A combat robot's lifter pulls its wedge up through a crank and a link. This part joins them: it sits in a 20 mm reamed hole through the 22 mm thick crank and carries the link's rod end, whose ball has a 15 mm bore and is 12 mm wide. The ball's middle must stand 21 mm from the crank's near face, so that the link's lock nut clears the crank's hub. At full torque the link pulls across it with 12 kN. Behind the crank there is 5 mm of free room. The ball must be held fast, yet come off for repair. One is needed a year.

It is a cantilever: 12 kN at 21 mm gives 252 N m at the crank's face. On a 20 mm shank that is about 320 MPa, so I choose 42CrMo4, turned, with shank and seat ground.

The shank is 20.04 mm and is pressed through the crank up to a 24 mm head, 2 mm thick, which fits the room behind. It runs 15 mm past the crank and ends in a shoulder for the ball. The seat beyond is 14.98 mm across and stops 0.5 mm short of the ball's far face, so a washer under an M6 screw clamps the ball and not the pin. The screw's hole reaches past the shoulder; bending there is about 225 MPa.

CAD program (CadQuery, mm):

```python
"""Crank pin. Pressed through the crank up to its head; a screw clamps the rod end's ball on the shoulder.

z = 0 lies on the crank's far face, under the head, and z points to the ball; the crank's near face is at z = 22.
"""

from math import radians, tan
import cadquery as cq

PITCH = {3: 0.5, 4: 0.7, 5: 0.8, 6: 1, 8: 1.25, 10: 1.5, 14: 2}  # ISO 261 coarse threads
CORE = {3: 2.5, 4: 3.3, 5: 4.2, 6: 5, 8: 6.8, 10: 8.5, 14: 12}  # tap drills
EDGE = 0.5  # lead-in chamfers
SLIP, PRESS = 0.02, 0.04  # play of a shaft in a bought bore; interference in a reamed one
PIN_HEAD = 2
BALL_D = 15
BALL_W = 12
CRANK_Y0 = 21
CRANK_T = 22
CRANK_PIN_D = 20


def drill_depth(size, thread):
    return thread + 3 * PITCH[size]


def tapped(size, thread):
    """A blind tapped hole that goes down from z = 0 and ends in the drill's point."""
    core, depth = CORE[size] / 2, drill_depth(size, thread)
    return (
        cq.Workplane("XZ")
        .polyline([(0, 0), (size / 2, 0), (size / 2, -thread), (core, -thread), (core, -depth), (0, -depth - core / tan(radians(59)))])
        .close()
        .revolve(360, (0, 0), (0, 1))
    )


PIN_SHOULDER, PIN_THREAD = CRANK_T + CRANK_Y0 - BALL_W / 2, 12
CRANK_PIN_L = PIN_SHOULDER + BALL_W - EDGE

shank, seat = (CRANK_PIN_D + PRESS) / 2, (BALL_D - SLIP) / 2
head = cq.Workplane("XY").circle(CRANK_PIN_D / 2 + PIN_HEAD).extrude(-PIN_HEAD).faces("<Z").edges().chamfer(EDGE)
body = cq.Workplane("XY").circle(shank).extrude(PIN_SHOULDER).faces(">Z").edges().chamfer(1)
tip = (
    cq.Workplane("XY", origin=(0, 0, PIN_SHOULDER))
    .circle(seat)
    .extrude(CRANK_PIN_L - PIN_SHOULDER)
    .faces(">Z")
    .edges()
    .chamfer(EDGE)
)
pin = head.union(body).union(tip).cut(tapped(6, PIN_THREAD).translate((0, 0, CRANK_PIN_L)))

result = pin
```
